The battery of a toy quadcopter comes out through the belly. This part closes the bay, carries the battery, and must open by thumb without tools or loose hinges. Datum: floor z 0, tail toward +y, x from the middle; mm.

- The belly is 1 thick, inner face at z 5. Its opening is 26 wide from y −29.6 to 36.5, then 10.6 wide to y 41.5.
- The sloping tail has a mouth 28.8 wide from y 40.5 to 47.8, and 15.8 wide on to y 52.
- Inside, walls stand 28.8 apart, a front wall at y −29.6, and ribs along both sides end at z 6.2.
- The battery, 25 wide and 16 g, lies from y −12.1 to 30.9 with its underside at z 6; foam presses it down.
- Cooling air must enter ahead of the battery.
- 100,000 a year.

The mouth in the tail lets the door slide, so it needs no hinge. It is a flat ABS moulding, 1 mm thick, 28.4 mm wide and 80.1 mm long. It fills the space between belly and ribs with 0.2 mm to spare and rests 1.2 mm on the belly at each side.

The latch is a tongue cut out of the plate, 15 mm wide and 14.5 mm long, rooted toward the tail. Two barbs, 0.7 mm high, catch on the edge at y 36.5, about 11.2 mm from the root. Pressing them clear strains the plastic by 1.5 × 1 × 0.7 / 11.2² = 0.8%, which ABS takes repeatedly, and needs about 4 N. Three grip ribs stand 0.5 mm out of the belly for the thumb.

Five slots of 2 × 11 mm admit air ahead of the battery, which itself lies on a closed floor. The front edge is chamfered to ride under the battery.

CAD program (build123d, mm):

```python
"""Battery door. It slides in from the tail, on the edges of the belly's opening and under the tray's ribs. A thumb presses the tongue in by its grip and draws the door out."""

import math
from build123d import *

WALL = 1.0
DRAFT = 0.8  # degrees
PLAY = 0.2  # running and slip fits in plastic, on the diameter
LEAD_IN = 0.3
BELLY_Z = 4
BAY_L = 61.2
BAY_Y = 1
DOOR_W = 28.4
DOOR_BACK = 50.5
DOOR_SLOTS, DOOR_SLOT_Y, DOOR_SLOT_W, DOOR_SLOT_L, DOOR_SLOT_PITCH = 5, -19, 2, 11, 4.4  # ahead of the cell, which lies on a closed floor
LATCH_W = 15
LATCH_SLIT = 1.2
LATCH_TIP = 33
LATCH_ROOT = 47.5
CATCH_Y, LATCH_BARB, BARB_W = 36.5, 0.7, 2  # two barbs catch on the belly, and let go at 3.6 N on the grip
GRIP_W, GRIP_RIBS_Y = 8.4, (33.7, 36, 38.3)
FLOOR_Z = BELLY_Z + WALL
BAY_FRONT = BAY_Y - BAY_L / 2


def lean(height):
    """What a drafted face moves in over that height."""
    return abs(height) * math.tan(math.radians(DRAFT))


def mirrored(half):
    """Points on the +x side, with their mirror images in the opposite order."""
    return [*half, *((-x, y) for x, y in reversed(half))]


def inset(points, by):
    """A counter-clockwise polygon with its edges moved in: one distance, or one for each edge, starting with the edge that closes it."""
    by = by if isinstance(by, list) else [by] * len(points)
    edges = []
    for (x0, y0), (x1, y1), step in zip(points[-1:] + points[:-1], points, by):
        run = math.hypot(x1 - x0, y1 - y0)
        a, b = (y0 - y1) / run, (x1 - x0) / run
        edges.append((a, b, a * x0 + b * y0 + step))
    return [((c * e - b * f) / (a * e - b * d), (a * f - c * d) / (a * e - b * d)) for (a, b, c), (d, e, f) in zip(edges, edges[1:] + edges[:1])]


def facets(*levels, mode=Mode.ADD):
    """Flat facets between polygons, each given as (points, height)."""
    add(Solid.make_loft([Wire.make_polygon([(x, y, z) for x, y in points]) for points, z in levels], ruled=True), mode=mode)


def block(x0, x1, y0, y1, root, tip, mode=Mode.ADD, draft=True):
    """A rectangular block that has these sizes at its root and narrows toward its tip."""
    (x0, x1), (y0, y1) = sorted((x0, x1)), sorted((y0, y1))
    corners = [(x1, y0), (x1, y1), (x0, y1), (x0, y0)]
    facets((corners, root), (inset(corners, lean(tip - root) * draft), tip), mode=mode)


def slab(profile, x0, x1, mode=Mode.ADD):
    """A side profile of (y, z), drawn across from x0 to x1."""
    extrude(Face(Wire.make_polygon([(x0, y, z) for y, z in profile])), x1 - x0, dir=(1, 0, 0), mode=mode)


with BuildPart() as door:
    with BuildSketch(Plane.XY.offset(FLOOR_Z)):
        Polygon(*mirrored([(DOOR_W / 2 - 1, BAY_FRONT), (DOOR_W / 2, BAY_FRONT + 2), (DOOR_W / 2, DOOR_BACK - 1), (DOOR_W / 2 - 1, DOOR_BACK)]), align=None)
        with Locations((0, DOOR_SLOT_Y)):
            with GridLocations(DOOR_SLOT_PITCH, 0, DOOR_SLOTS, 1):
                SlotOverall(DOOR_SLOT_L, DOOR_SLOT_W, rotation=90, mode=Mode.SUBTRACT)
        inner, outer = LATCH_W / 2, LATCH_W / 2 + LATCH_SLIT
        Polygon(*mirrored([(outer, LATCH_TIP - LATCH_SLIT), (outer, LATCH_ROOT), (inner, LATCH_ROOT), (inner, LATCH_TIP)]), align=None, mode=Mode.SUBTRACT)
    extrude(amount=WALL)
    chamfer(door.edges().group_by(Axis.Y)[0].sort_by(Axis.Z)[-1], LEAD_IN)  # rides under the cell
    catch, crest = CATCH_Y - PLAY, FLOOR_Z - LATCH_BARB
    for x in (-inner, inner - BARB_W):
        slab([(LATCH_TIP + PLAY, FLOOR_Z), (catch - 1, crest), (catch, crest), (catch, FLOOR_Z)], x, x + BARB_W)
    for y in GRIP_RIBS_Y:
        block(-GRIP_W / 2, GRIP_W / 2, y - 0.55, y + 0.55, FLOOR_Z, BELLY_Z - 0.5)

result = door.part
```
